- First gear on a small toy motor; the same piece serves two wheel drives and a waist drive.
- Motor shaft: 2.0 mm, knurled, ending 8.3 mm from the motor's face. A boss round it stands 1.7 mm high.
- Drives an acetal gear of 28 teeth, module 0.5, 20°, profile shift −0.35, at 9.0 mm centres.
- That gear's teeth lie 6.3 to 8.3 mm from the motor's face in the wheel drives, and 3.0 to 5.0 mm in the waist drive.
- A wall stands 9.5 mm from the motor's face.
- Ratio 3.5:1; 12,000 rpm free, 2.25 N·mm at stall.
- 300,000 a year, put on by a hand press without a depth gauge.

A ratio of 3.5 on 28 teeth leaves 8 teeth here. So few would be badly undercut, so the profile is shifted by +0.35. This matches the wheel's −0.35 and keeps the 9.0 mm centres. Tooth load at stall is only 2.25 ÷ 2 = 1.1 N, so moulded PA6 will do, and it runs well against acetal.

The teeth are 6.4 mm long and stand from 2.5 to 8.9 mm off the motor, which covers both gear positions with one mould. That leaves 0.6 mm to the wall.

The bore is 1.92 mm for a press fit on the knurl, with a small lead-in. It is blind, 5.8 mm deep: the closed end stops on the shaft's tip and sets the position without a gauge. The gate feeds that closed end, away from the teeth.

CAD program (CadQuery, mm):

```python
"""Motor pinion. Its open end is at z = 0, 2.5 mm from the motor's face, and z runs away from the motor."""

import math
import cadquery as cq

m, count = 0.5, 8
shift, backlash = 0.35, 0.07
axle_d = 2
motor_shaft_l = 8.3
pinion_z, pinion_l = 2.5, 6.4  # from the motor's face; its closed end stops on the shaft


def polar(r, angle):
    return r * math.cos(math.radians(angle)), r * math.sin(math.radians(angle))


def involute(a):
    return math.tan(a) - a


def half(r):
    """Half the angle that a tooth takes up at radius r."""
    return math.degrees(
        (math.pi / 2 + 2 * shift * math.tan(pressure) - backlash) / count
        + involute(pressure)
        - involute(math.acos(min(base / r, 1)))
    )


def teeth(length):
    """Involute teeth, one of them on +x."""
    middle = base + 0.45 * (tip - base)
    outline = cq.Workplane("XY").moveTo(*polar(root, half(base) - 360 / count))
    for k in range(count):
        turn = 360 * k / count
        outline = (
            outline.lineTo(*polar(root, turn - half(base)))
            .lineTo(*polar(base, turn - half(base)))
            .threePointArc(polar(middle, turn - half(middle)), polar(tip, turn - half(tip)))
            .lineTo(*polar(tip, turn + half(tip)))
            .threePointArc(polar(middle, turn + half(middle)), polar(base, turn + half(base)))
            .lineTo(*polar(root, turn + half(base)))
        )
    return outline.close().extrude(length)


pitch, pressure = m * count / 2, math.radians(20)
base, root, tip = pitch * math.cos(pressure), pitch - m * (1.25 - shift), pitch + m * (0.85 + shift)

# A bore for a shaft that is pressed in, with its lead-in.
bore_d = axle_d - 0.08
result = (
    teeth(pinion_l)
    .faces("<Z")
    .workplane(origin=(0, 0, 0))
    .cskHole(bore_d, bore_d + 0.4, 60, depth=motor_shaft_l - pinion_z)
)
```
